Padding is needed inside the upper edge of a prosthetic socket's bowl, where a child's limb would otherwise rub on hard plastic.

Datum: the bowl's axis and the ledge on which the padding stands.

- The wall is a cylinder of 49 mm radius that ends 10.2 mm above the ledge.
- The ledge runs inward to a radius of 43 mm, where a floor pad begins, level with it. No bare strip wider than 1 mm may remain.
- The limb in its liner is 80 mm across and swells to 85.
- It is pressed by the limb at every step, gets damp with sweat, is wiped with soapy water, and is replaced when worn.

Yearly need: 50.

Soft contact, sweat and regular replacement suit foam sheet, which needs only a straight cut. A strip is cut flat and curled into the bowl, so there is little waste and no mould.

Six millimetres of thickness covers the ledge exactly, from 49 to 43 mm radius, and meets the floor pad. The opening is then 86 mm, which still admits the limb at 85. Thicker foam would squeeze the swollen limb; thinner foam would leave a ring of hard ledge.

The strip is 10.2 mm high, so it ends level with the bowl's edge and covers the wall's full height. Its ends stop one degree short of meeting, a gap of less than 1 mm, so a strip cut slightly long does not buckle inward against the skin.

The part in FreeCAD (millimetres):

```python
"""Rim pad."""

import FreeCAD as App
import Part
from FreeCAD import Vector

CRADLE_H = 44.7
SKIRT_H = 22.5
RIM_H = CRADLE_H - SKIRT_H
PAD_T = 6
BOWL_R, BOWL_FLOOR = 49, 6  # the bowl steps in by the foam's thickness, so that its two pads meet and leave nothing bare
BOWL_LEDGE = BOWL_FLOOR + PAD_T
RIM_PAD_H, RIM_PAD_GAP = RIM_H - BOWL_LEDGE, 1
RIM_PAD_ANGLE = 360 - RIM_PAD_GAP

pad = Part.makeCylinder(BOWL_R, RIM_PAD_H, Vector(0, 0, 0), Vector(0, 0, 1), RIM_PAD_ANGLE)
pad = pad.cut(Part.makeCylinder(BOWL_R - PAD_T, RIM_PAD_H))

result = pad
Part.show(result)
```
